Twelve teeth, 30 degrees each, close into a motor's stator, 80 mm outside and 41 mm inside. Each tooth is a 51 mm pile of this leaf and is wound alone before the ring is closed.

The magnets put about 0.95 T into the gap, and the field alternates at 220 Hz. A tooth carries 88 turns of 0.6 mm wire, and each coil side needs about 46 mm² inside its insulation. The teeth must find each other when the ring is closed, and a housing then squeezes them together.

Radii from the motor's axis, on the tooth's middle line:
- a 1.3 mm peg of the end insulator at 34.7 mm
- a 1.3 mm peg of a retaining ring at 37.1 mm
- a 2.5 mm pin from the housing, reaching in to 38.7 mm.

The piles must hold together without welding. That makes about 14.5 million leaves a year.

At 220 Hz, 0.5 mm M400-50A sheet keeps eddy losses modest, and 14.5 million leaves call for a stamping die that also stacks them.

The tooth is 6.2 mm wide. It gathers the flux of a 10.7 mm pitch, so it runs at 0.95 × 10.7/6.2 = 1.6 T. A wider tooth would take room from the coil. The shoe at the bore is 8.8 mm wide and leaves 1.9 mm between neighbours. Since the tooth is wound alone, no needle has to pass there.

One side of the yoke has a V tongue 0.8 mm high and the other its groove, so the teeth centre on each other as the ring closes.

Two half-sheared pegs, 1.5 mm across, press into the leaf before and hold the pile. The 1.4 mm peg holes lie in the yoke and at the tooth's root, so almost the whole tooth keeps its full width. A 2.6 mm groove in the back takes the housing's pin. Every leaf has it, so one die serves all the teeth.

The part in build123d (millimetres):

```python
"""Tooth lamination."""

import math
from build123d import *

FRAME = 89.4
HALF = FRAME / 2
STATOR_PIN_D = 2.5
STATOR_PIN_L = 6
PIN_PLAY = 0.1
TEETH = 12
STATOR_D = 80
STATOR_BORE = 41
LAMINATION_T = 0.5
PITCH = 360 / TEETH
TOOTH_W, SHOE_W, SHOE_X, YOKE_X, PUNCH_R = 6.2, 8.8, 21.7, 34.6, 0.3
TONGUE_R, TONGUE_W, TONGUE_H = 37.9, 2.2, 0.8
INTERLOCK_D, INTERLOCK_H, INTERLOCK_GRIP = 1.5, 0.25, 0.02  # half-sheared pegs, which the die presses into the leaf before
TOOTH_INTERLOCKS = [(24.5, 0), (30.5, 0)]
PEG_D = 1.4
RING_PEG_X = 37.1
CAP_PEG_X = 34.7
BACK_GROOVE_W, BACK_GROOVE_X = STATOR_PIN_D + PIN_PLAY, HALF - STATOR_PIN_L - PIN_PLAY  # one takes the barrel's pin, resin fills the others
ON_FLOOR = (Align.CENTER, Align.CENTER, Align.MIN)


def polar(r, angle):
    return r * math.cos(math.radians(angle)), r * math.sin(math.radians(angle))


def outline(corners, plane=Plane.XY):
    """A flat face through corners (x, y) or (x, y, radius)."""
    with BuildSketch() as flat:
        with BuildLine():
            Polyline(*[c[:2] for c in corners], close=True)
        make_face()
        for x, y, r in [c for c in corners if len(c) > 2]:
            fillet(flat.vertices().sort_by_distance((x, y, 0))[0], r)
    face = flat.sketch.face()
    return plane * (face if face.normal_at().Z > 0 else -face)


def along_joint(r, aside, side):
    """A point r along the joint on that side of a tooth, and aside of it counter-clockwise."""
    (x, y), (u, v) = polar(r, side * PITCH / 2), polar(aside, side * PITCH / 2 + 90)
    return x + u, y + v


def tooth_joint(side):
    """From the slot outward: a V tongue on one side of the yoke, its groove on the other."""
    return [along_joint(YOKE_X / math.cos(math.radians(PITCH / 2)), 0, side), along_joint(TONGUE_R - TONGUE_W / 2, 0, side),
            along_joint(TONGUE_R, TONGUE_H, side),
            along_joint(TONGUE_R + TONGUE_W / 2, 0, side), along_joint(STATOR_D, 0, side)]


def tooth_flank(side):
    return [(SHOE_X - 4, side * SHOE_W / 2), (SHOE_X, side * SHOE_W / 2, PUNCH_R), (SHOE_X, side * TOOTH_W / 2, PUNCH_R),
            (YOKE_X, side * TOOTH_W / 2, PUNCH_R), *tooth_joint(side)]


def interlocked(face, places, last):
    """One leaf of a pack. Its pegs press into the pits of the leaf stamped before it. The first leaf stamped is pierced instead, so that the packs part in the die; it ends the pile on the pegs' side, hence last."""
    with BuildPart() as leaf:
        extrude(face, LAMINATION_T)
        with Locations(*places):
            Cylinder(INTERLOCK_D / 2, LAMINATION_T if last else INTERLOCK_H, align=ON_FLOOR, mode=Mode.SUBTRACT)
        if not last:
            with Locations(*[(x, y, LAMINATION_T) for x, y in places]):
                Cylinder((INTERLOCK_D + INTERLOCK_GRIP) / 2, INTERLOCK_H, align=ON_FLOOR)
    return leaf.part


last = False

with BuildSketch() as flat:
    add(outline(tooth_flank(-1) + tooth_flank(1)[::-1]))
    Circle(STATOR_D / 2, mode=Mode.INTERSECT)
    Circle(STATOR_BORE / 2, mode=Mode.SUBTRACT)
    with Locations((RING_PEG_X, 0), (CAP_PEG_X, 0)):
        Circle(PEG_D / 2, mode=Mode.SUBTRACT)
    with Locations((BACK_GROOVE_X + BACK_GROOVE_W / 2, 0)):
        RectangleRounded(BACK_GROOVE_W, BACK_GROOVE_W, PUNCH_R, mode=Mode.SUBTRACT)

result = interlocked(flat.sketch, TOOTH_INTERLOCKS, last)
```
